A robot's shoulder has two drives with axes at right angles, and this link carries the second on the first. From the point where the axes cross, the pitch drive's output face lies 51 mm inboard and the roll drive's 32 mm behind. Both outputs have six M4 threads and three 3 mm dowels on a 22 mm circle, and a hollow centre through which six thin wires run from one to the other, passing to the outside of the link behind the roll drive. With the arm hanging, one dowel points forward on the pitch output and outboard on the roll output, and the threads stand 47, 90 and 150 degrees to each side of it. A nylon bush, 10 mm outside, lines the link's hole for the wires at each output. Each drive gives 27 N m peak. Pitch must end at 154 degrees each way, against a 5 mm pin that stands in front on a 71.5 mm circle round the pitch axis and reaches 3.3 mm past that output's face. The arm may fall limp onto it. Production is 1,200 a year, two per robot.

Two faces at right angles call for an angle. I mill it from 7075 in one piece, since a bolted corner would put screws where the bending is. Both legs are 42 mm wide and 6.5 mm thick, with a 7 mm radius inside the corner.

The wires cross through a 20 × 8 mm slot in the roll leg, next to the corner. That leaves two strips, each 17 mm wide, and 27 N m of twist gives them roughly 13,500 / (0.26 × 17 × 6.5²) = 72 MPa.

The end stop needs no extra piece. The corner reaches past the pin's circle, so a groove 3.7 mm deep and 5.8 mm wide lets the pin pass and ends in a notch at each side of the heel. At 27 N m the pin presses there with 27 / 0.03575 = 755 N. The strips beside the slot yield only at nearly four times that moment, at about 280 MPa in shear, but how hard a limp arm strikes is not worked out. On a standing robot it falls away from both stops, so lay the torso on its back for one and face down for the other, let the straight arm fall from upright towards the head onto each, and look for a dented notch or a bent link, before the series is made. The free ends are rounded about each output.

CAD program (build123d, mm):

```python
"""Shoulder bracket. An angle from the pitch drive's output to the roll drive's."""

import math
from dataclasses import dataclass
from build123d import *

SHOULDER_FACE = 94  # the shoulder pitch drive's face
SHOULDER_Y = 151
RANGES = {  # the controller's, from standing straight
    "hip yaw": (-40, 40), "hip roll": (-20, 45), "hip pitch": (-50, 110), "knee": (0, 130), "ankle": (-45, 45),
    "shoulder pitch": (-150, 150), "shoulder roll": (-10, 130), "arm yaw": (-90, 90), "elbow": (0, 125),
}
CLEAR = {2: 2.2, 2.5: 2.7, 3: 3.4, 4: 4.5, 5: 5.5, 6: 6.6}  # ISO 273
HEAD = {2: 3.8, 2.5: 4.5, 3: 5.5, 4: 7, 5: 8.5, 6: 10}  # ISO 4762
COUNTERBORE = {d: head + 0.5 for d, head in HEAD.items()}
DOWEL_FIT = 0.02  # a locating dowel is tight in one piece and free in the other
GRIND_STOCK = 0.1  # on the diameter
VOLTS = 48


@dataclass(frozen=True)
class Drive:
    """One size of joint drive. Its mounting face is z = 0, the output stands toward -z and the cover lies at +z."""
    name: str
    od: float
    length: float
    lid: float
    motor: tuple  # stator diameter, stack, end winding, stator bore, rotor bore
    torque: tuple  # the motor's, rated and peak
    ring: float  # ring gear's diameter
    rpm: int  # without load
    stages: tuple  # from the output inward: ratio, planets, width
    bearing: tuple  # crossed rollers: bore, outside, width
    journal: tuple  # rotor bearings: bore, outside, width
    tube: tuple  # stock diameter, wall
    lug: tuple  # under the ring gear: diameter, count, circle
    rotor_magnet: tuple  # bore, outside, height; a pole for each of the motor's
    output_magnet: tuple  # outside, height; two poles
    lip: float
    spigot: float
    stand: float  # of the output face over the mounting face
    mount: tuple  # thread, count, circle
    output: tuple  # thread, circle, dowel
    tie: tuple  # thread, count, height of the heads' seat, length
    board_gap: float
    sockets: tuple  # on the board: name, kind, the way that it faces, and its mouth from the axis, that way and to the left
    amps: float  # from the 48 V bus, root mean square over a stride at top speed
    window: tuple  # for the plugs: width, directions
    phases: tuple  # directions of the stator's three pins
    cap: float = 0  # diameter of the cover's raised middle
    pad: tuple = ()  # the gap pad over the bridge: inner radius, angle
    clip: float = 0  # direction of the threads for a cable clip in the motor housing, to each side
    output_angles: tuple = (30, 90, 150)  # of the output's screws, to each side of its first dowel

    small = property(lambda d: d.od < 100)
    phase_amps = property(lambda d: d.torque[0] * d.rpm * math.pi / 30 / (VOLTS * math.sqrt(3) / 2))  # crest, at rated torque
    ratio = property(lambda d: math.prod(stage[0] for stage in d.stages))
    gears = property(lambda d: max(CARRIER_ROOM, d.web + 0.3) + sum(stage[2] + CARRIER_ROOM for stage in d.stages))
    z_gears = property(lambda d: d.lip + d.bearing[2])
    z_split = property(lambda d: d.z_gears + d.gears + 1.5)
    z_floor = property(lambda d: d.z_split + 1.5)
    z_stack = property(lambda d: d.z_floor + 1 + d.motor[2])
    z_rotor = property(lambda d: d.z_stack + d.motor[1] + MAGNET_OVER)
    z_nut = property(lambda d: d.z_rotor - 2)
    z_journal = property(lambda d: d.z_nut - HUB_SEAT)
    z_board = property(lambda d: d.z_rotor + d.board_gap)
    z_cover = property(lambda d: d.z_board + BOARD_T)
    z_ledge = property(lambda d: d.z_cover + PAD_GAP)
    tube_d = property(lambda d: d.tube[0] - GRIND_STOCK)
    tube_bore = property(lambda d: d.tube[0] - 2 * d.tube[1])
    grommet = property(lambda d: int(d.tube_bore - 0.5))  # narrower than the tube, so that the wires stay off its turning rim
    sensors = property(lambda d: (d.rotor_magnet[1] / 2, d.output_magnet[0] / 2 + 2.5))  # radii of the rotor's and the output's
    winding = property(lambda d: (d.motor[3] / 2 + 0.6, d.motor[0] / 2 - 2))  # radii of the potted ends
    seat = property(lambda d: d.od + 0.4)
    cable_way = property(lambda d: 14 if d.tube[0] > 10 else 10)
    tie_circle = property(lambda d: (d.od + d.motor[0]) / 2)
    post_circle = property(lambda d: d.motor[0] - 9.4)
    board_d = property(lambda d: d.motor[0] - 3.2)
    board_hole = property(lambda d: d.grommet + 2)
    mount_holes = property(lambda d: circle_of(d.mount[2], d.mount[1], 180 / d.mount[1]))
    tie_holes = property(lambda d: circle_of(d.tie_circle, d.tie[1], 180 / d.tie[1]))
    output_holes = property(lambda d: spots(polar(d.output[1] / 2, way * a) for way in (1, -1) for a in d.output_angles))
    dowels = property(lambda d: circle_of(d.output[1], 3))
    web = property(lambda d: 2 if d.ring > 60 else 1)  # of the ring gear, which clamps the output bearing
    pin = property(lambda d: 3 if d.small else 4)
    case_dowels = property(lambda d: spots(polar(d.mount[2] / 2, 180 + way * 360 / d.mount[1]) for way in (-1, 1)))  # the case fits one way only
    lugs = property(lambda d: circle_of(d.lug[2], d.lug[1]))
    posts = property(lambda d: circle_of(d.post_circle, 2, 90))
    pins = property(lambda d: spots(polar(d.post_circle / 2, a) for a in d.phases))


SMALL = Drive("Small", od=60, length=59, lid=1.5, motor=(50, 14, 4, 35, 26), torque=(0.42, 1.2), ring=48, rpm=3000, stages=((5, 3, 5), (5, 3, 2.9)),
              bearing=(30, 41, 5), journal=(12, 18, 4), tube=(6.35, 0.4), lug=(2, 6, 45), rotor_magnet=(27, 34, 2), output_magnet=(11, 2.4),
              lip=1.5, spigot=44, stand=6, mount=(3, 6, 54), output=(4, 22, 3), tie=(2.5, 4, 55.5, 40), board_gap=5,
              sockets=(("J1", "XH 6", 0, 21, 0), ("J2", "XH 6", 0, -9.5, 0)), amps=1.5, window=(19, 0), phases=(50, 63, 76),
              output_angles=(47, 90, 150))  # not evenly spaced
CARRIER_ROOM = 1.7
HUB_SEAT = 8
PAD_GAP = 3.4
MAGNET_OVER = 2
BOARD_T = 1.6
FLANGE_T = 6.5  # what an output is bolted to
OVERRUN = 4  # degrees from each end of the range to its stop
CLAW_GAP = 0.4  # between a claw or stop pin and what it runs past
LIMIT_PIN = 5  # ISO 8734
SHOULDER_PIN = (71.5, 16, 12)  # the pitch stop's pin: circle, length, and what lies in its hole
ARM_FACE = 26  # from the arm's middle to the faces of the roll and elbow drives
SHOULDER_RING = (82, 5.3, 14)  # the fixed ring round the pitch drive, which holds that pin: diameter, and its reach outside and inside the drive's face
BRACKET_ROOT = 7  # radius in the shoulder bracket's angle
BASE = (Align.CENTER, Align.CENTER, Align.MIN)


def outline(points, plane=Plane.XY):
    """A sketch through corners (x, y) or (x, y, radius)."""
    with BuildSketch(plane, mode=Mode.PRIVATE) as sketch:
        with BuildLine():
            Polyline(*[p[:2] for p in points], close=True)
        make_face()
        for x, y, radius in (p for p in points if len(p) > 2 and p[2]):
            fillet(sketch.vertices().sort_by_distance((x, y, 0))[0], radius)
    return sketch.sketch


def chamfered(profile):
    """The corners of a half section whose points are (radius, z) or (radius, z, chamfer)."""
    out = []
    for k, (r, z, *edge) in enumerate(profile):
        for other in (profile[k - 1], profile[(k + 1) % len(profile)]) if edge else ():
            share = edge[0] / math.dist((r, z), other[:2])
            out.append((r + (other[0] - r) * share, z + (other[1] - z) * share))
        out += [] if edge else [(r, z)]
    return out


def half_section(profile):
    return outline(chamfered(profile), Plane.XZ)


def slab(points, z0, z1, mode=Mode.ADD, plane=Plane.XY):
    """Extrudes an outline from z0 to z1 over the plane."""
    return extrude(outline(points, plane.offset(min(z0, z1))), abs(z1 - z0), dir=plane.z_dir, mode=mode)


def boss(places, d, z0, z1, mode=Mode.ADD):
    """A cylinder from z0 to z1 at each place."""
    with Locations(*[place * Pos(0, 0, min(z0, z1)) for place in places]):
        return Cylinder(d / 2, abs(z1 - z0), align=BASE, mode=mode)


def bore(places, d, z0, z1, lead=0):
    """A hole from its mouth at z0 to z1 at each place, with a lead-in chamfer."""
    if not lead:
        return boss(places, d, z0, z1, Mode.SUBTRACT)
    cutter = revolve(half_section([(0, z0), (d / 2 + lead, z0), (d / 2, z0 + math.copysign(lead, z1 - z0)), (d / 2, z1), (0, z1)]), Axis.Z, mode=Mode.PRIVATE)
    with Locations(*places):
        return add(cutter, mode=Mode.SUBTRACT)


def stop_angle(joint):
    return RANGES[joint][1] + OVERRUN


def polar(radius, angle, centre=(0, 0)):
    return centre[0] + radius * math.cos(math.radians(angle)), centre[1] + radius * math.sin(math.radians(angle))


def circle_of(pcd, count, start=0, on=Location()):
    return [on * Rot(0, 0, start + 360 * k / count) * Pos(pcd / 2, 0, 0) for k in range(count)]


def spots(points, on=Location()):
    return [on * Pos(*p) for p in points]


def frame(origin, z, x):
    return Plane(origin=origin, x_dir=x, z_dir=z).location


def output_seat(d, on, thick=FLANGE_T, grip=None):
    """Cable way, six screw holes and three dowel holes in a flange that lies on a drive's output."""
    face, thread = on * Pos(0, 0, -d.stand), d.output[0]
    holes = [face * place for place in d.output_holes]
    bore([face], d.cable_way, 0, -thick)
    bore(holes, CLEAR[thread], 0, -thick)
    bore([face * place for place in d.dowels], d.output[2] + DOWEL_FIT, 0, -thick)
    if grip:
        bore(holes, COUNTERBORE[thread], -grip, -thick)


PITCH_OUTPUT = frame((0, SHOULDER_FACE - SHOULDER_Y, 0), (0, -1, 0), (-1, 0, 0))
ROLL_OUTPUT = frame((ARM_FACE, 0, 0), (-1, 0, 0), (0, 1, 0))
SHOULDER_NOTCH = SHOULDER_RING[1] + SHOULDER_PIN[1] - SHOULDER_PIN[2] + CLAW_GAP  # its floor, from the pitch drive's face

foot, arm = SHOULDER_FACE + SMALL.stand - SHOULDER_Y, ARM_FACE + SMALL.stand
with BuildPart() as bracket:
    slab([(-21, -21, 20.9), (arm + FLANGE_T, -21), (arm + FLANGE_T, 21), (-21, 21, 20.9)], -foot, -foot - FLANGE_T, plane=Plane.XZ)
    slab([(foot, -21), (21, -21, 20.9), (21, 21, 20.9), (foot, 21)], arm, arm + FLANGE_T, plane=Plane.YZ)
    fillet(bracket.edges().filter_by(Axis.Z).sort_by_distance((arm, foot + FLANGE_T, 0))[0], BRACKET_ROOT)
    with BuildSketch(Plane.YZ.offset(arm - BRACKET_ROOT)):  # the harness crosses to the outside here
        with Locations((foot + 17.5, 0)):
            SlotOverall(20, 8)
    extrude(amount=BRACKET_ROOT + FLANGE_T, mode=Mode.SUBTRACT)
    radius = SHOULDER_PIN[0] / 2
    end = stop_angle("shoulder pitch") - math.degrees(CLAW_GAP / radius)
    with BuildSketch(Plane(PITCH_OUTPUT).offset(-SHOULDER_NOTCH)):  # the stop pin's way ends in a notch in each side of the heel
        with BuildLine(mode=Mode.PRIVATE) as way:
            CenterArc((0, 0), radius, -end, 2 * end)
        SlotArc(way.edge(), LIMIT_PIN + 2 * CLAW_GAP)
    extrude(amount=SHOULDER_NOTCH, mode=Mode.SUBTRACT)
    output_seat(SMALL, PITCH_OUTPUT)
    output_seat(SMALL, ROLL_OUTPUT)

result = bracket.part
```
